On the underside of a pick head, an M18 x 1 sensor looks down at the sheet. This part centres it and gives its front nut a seat.

Dimensions run from the sensor's axis and the body's lower face:
- the body has a recess 22 mm in diameter and 2.5 mm deep, and four M4 threads on a 22 mm square;
- the sensor's face stands 11.5 mm in front of the body, and the nut, 4 mm thick and 24 mm across flats, must end at least 1 mm behind it;
- a second nut behind the body clamps the stack;
- a neighbouring arm starts 17.5 mm to the right of the axis;
- the load is the 28 g sensor and the clamping of its nuts.

We make 200 a year, for clean indoor use.

The thickness is boxed in. Sensor face, 1 mm margin and nut leave at most 6.5 mm. The screw heads set the lower limit: on a 22 mm square they sit 15.6 mm from the axis, and the nut's corners reach 13.9 mm, so the nut would ride on them. The heads must be sunk. A 4.2 mm counterbore hides a 4 mm head, and at 6.5 mm thick there are 2.3 mm left under it.

A spigot of 21.9 mm centres the plate in the recess. It is 2 mm long, so it never touches the bottom and the plate seats on its flat face. The bore is 18.4 mm, which leaves the spigot a 1.75 mm wall.

The outline is a 34 mm square with 2 mm chamfers, 0.5 mm clear of the arm. Milled from 6061-T6 and anodised, it needs no special tooling.

The model, in CadQuery:

```python
"""Sensor plate, drawn upside down: z = 0 is the body's lower face, and z runs down from it, away from the body."""

import cadquery as cq

LEAD_IN = 0.3  # on the spigot's end and at the mouth of the sensor's bore
CLEAR = {2: 2.4, 3: 3.4, 4: 4.5, 5: 5.5}
COUNTERBORE = {3: 6.5, 4: 8, 5: 10}
SQUARE, SQUARE_CHAMFER, SQUARE_PITCH = 34, 2, 22
SQUARE_T, SQUARE_SINK = 6.5, 4.2
SPIGOT_D = 22
SPIGOT_H = 2
SPIGOT_PLAY = 0.1
SENSOR_BORE = 18.4
SQUARE_HOLES = [(i * SQUARE_PITCH / 2, j * SQUARE_PITCH / 2) for i in (-1, 1) for j in (-1, 1)]

spigot = (
    cq.Workplane("XY")
    .circle((SPIGOT_D - SPIGOT_PLAY) / 2)
    .extrude(-SPIGOT_H)
    .faces("<Z")
    .edges()
    .chamfer(LEAD_IN)
)

plate = (
    cq.Workplane("XY")
    .box(SQUARE, SQUARE, SQUARE_T, centered=(True, True, False))
    .edges("|Z")
    .chamfer(SQUARE_CHAMFER)
    .union(spigot)
    .faces(">Z")
    .workplane(origin=(0, 0, SQUARE_T))
    .hole(SENSOR_BORE)
    .faces(">Z")
    .edges("%CIRCLE")
    .chamfer(LEAD_IN)
    .faces(">Z")
    .workplane(origin=(0, 0, SQUARE_T))
    .pushPoints(SQUARE_HOLES)
    .cboreHole(CLEAR[4], COUNTERBORE[4], SQUARE_SINK)
)

result = plate
```
